A tow tractor pulls its trolleys by a vertical drop pin held between two horizontal jaws, one above the other. This part is one jaw. Datum: the pin's axis.

Requirements:
- Hold a 20 mm pin that is dropped in by hand.
- Join a flat steel plate, 170 mm wide, whose face stands 67 mm ahead of the pin's axis.
- Leave the 78 mm between the jaws free for the towing eye.
- Take a pull of 2,700 N, straight back or up to 50° to either side. The eye floats on the pin and may rest against one jaw, which then takes nearly all of it.
- No sharp edges, since hands work here at every coupling.
- Outdoor damp and fertiliser.
- Quantity: 120 a year.

This is a flat tongue, so the laser cuts it complete from 7.94 mm S235, hole included. The hole is 20.5 mm, so the pin drops in freely.

The pull to the side sets the root. At 50° it bends the tongue with 2,700 x sin 50° x 67 mm = 139 N m. The root is 84 mm wide and bears 139,000 / 9,340 = 15 MPa. It also gives a long weld on the plate. From there the tongue narrows to 56 mm, with a nose of 28 mm radius round the pin, so a swinging drawbar meets no corner.

Strength would allow thinner plate, but the hole wears. At this thickness the pin presses with 2,700 / (20 x 7.94) = 17 MPa. The blank is small enough to be tumbled, which rounds its edges, and it is zinc plated after welding.

The part in CadQuery (millimetres):

```python
"""Hitch jaw."""

import cadquery as cq

PLATE = 7.94

TAIL_Y = 900
HITCH_Y = 975
PIN_D = 20


def tongue(root, reach, hole, t, tip=28):
    """A plate that tapers from its welded edge to an eye, at the origin."""
    shoulder, neck = 15 - reach, -reach / 3
    return (
        cq.Workplane("XY")
        .moveTo(-root / 2, -reach)
        .lineTo(root / 2, -reach)
        .lineTo(root / 2, shoulder)
        .lineTo(tip, neck)
        .lineTo(tip, 0)
        .threePointArc((0, tip), (-tip, 0))
        .lineTo(-tip, neck)
        .lineTo(-root / 2, shoulder)
        .close()
        .extrude(t)
        .edges("|Z")
        .filter(lambda e: abs(e.Center().y - shoulder) < 0.01)
        .fillet(10)
        .edges("|Z")
        .filter(lambda e: abs(e.Center().y - neck) < 0.01)
        .fillet(40)
        .faces(">Z")
        .workplane(origin=(0, 0, 0))
        .hole(hole)
    )


def make_hitch_jaw():
    return tongue(84, HITCH_Y - TAIL_Y - PLATE, PIN_D + 0.5, PLATE)


result = make_hitch_jaw()
```
